Four of these posts hold the battery plate of a small quadcopter above its frame: 12,000 a year. The faces that each one joins are 22.0 mm apart. An M3 screw enters from each end, on the axis, through a 3.2 mm hole in the plate there, and reaches 5.5 mm in. Tightened, each screw pulls with about 1 kN. The 0.87 kg battery adds about 10 N a post in the hardest climb, either way. At two of the posts a power lead runs past, its surface 5.4 mm from the post's axis. At the same two, the battery's strap passes just under the battery plate, its edge 2.8 mm from the axis. Fitters hold the post by hand while they drive the first screw. It lives outdoors in dust. Every gram counts.

The screws load this post far more than the battery does. I turn it from 6061-T6 bar, 5.5 in diameter and 22 long, and anodise it.

Each end is tapped M3 and 7 deep, so a screw that reaches 5.5 never bottoms, and 8 mm in the middle stays solid. With its 0.3 chamfer, the end face bears on a ring from the plate's 3.2 hole to 4.9, or 10.8 mm². At 1 kN that is 92 MPa, well under the alloy's yield of about 275.

Between the ends the post is waisted to 4.6, which saves a little weight. The full diameter runs 4 mm in from each face, where fingers grip it, and 1.2 mm tapers lead down to the waist. Smooth ends would slip in the hand: at 1 kN the thread turns the post with about 0.3 N·m, friction under its face may hold only 0.2, and a 40 N pinch on a smooth end holds about half of the 0.1 that is left. That 0.1 is 36 N at the post's surface, or 18 under each of two fingers, and takes edges that dig into the skin. So both 4 mm ends have a fine straight knurl of 28 grooves, 0.25 deep, cut and not rolled so that its crests stay at 5.5. At a radius of 2.75 it stays well clear of the lead, but the strap's edge has only 0.05 mm to spare, so the post can't grow thicker. If the strap shifts, it rubs on the knurl and can fray: look at that edge at each change of battery, and replace a frayed strap. Both ends are alike, so it can't be fitted the wrong way up.

The model, in build123d:

```python
"""Short standoff."""

from build123d import *

M3 = 3
BUTTON_H = 1.65
PLATE_T, ARM_T, DECK_GAP = 2.5, 5.5, 30
Z_DECK = BUTTON_H
Z_ARM = Z_DECK + PLATE_T
Z_CLAMP = Z_ARM + ARM_T
Z_BAY = Z_CLAMP + PLATE_T
Z_TOP = Z_ARM + DECK_GAP
POST_D, POST_WAIST, POST_END, POST_TAPER, POST_THREAD = 5.5, 4.6, 4, 1.2, 7
LEAD_IN = 0.3
KNURL_GROOVES, KNURL_DEPTH = 28, 0.25  # cut, not rolled: the crests stay at POST_D


def section(points):
    """Half a turned section, as radius and height."""
    with BuildSketch(Plane.XZ) as shape:
        with BuildLine():
            Polyline(*points, close=True)
        make_face()
    return shape.sketch


def standoff_profile(length):
    r, waist = POST_D / 2, POST_WAIST / 2
    half = [(r - LEAD_IN, 0), (r, LEAD_IN), (r, POST_END), (waist, POST_END + POST_TAPER)]
    return [*half, *[(x, length - z) for x, z in reversed(half)]]


length = Z_TOP - Z_BAY

with BuildPart() as post:
    revolve(section([(0, 0), *standoff_profile(length), (0, length)]), Axis.Z)
    with Locations(Plane.XY.offset(length), -Plane.XY):
        Hole(M3 / 2, POST_THREAD)
    # Straight knurl on both ends; its grooves pass clear of the waist
    with BuildSketch():
        with PolarLocations(POST_D / 2, KNURL_GROOVES, 180 / KNURL_GROOVES):
            RegularPolygon(KNURL_DEPTH, 4)
    extrude(amount=length, mode=Mode.SUBTRACT)

result = post.part
```
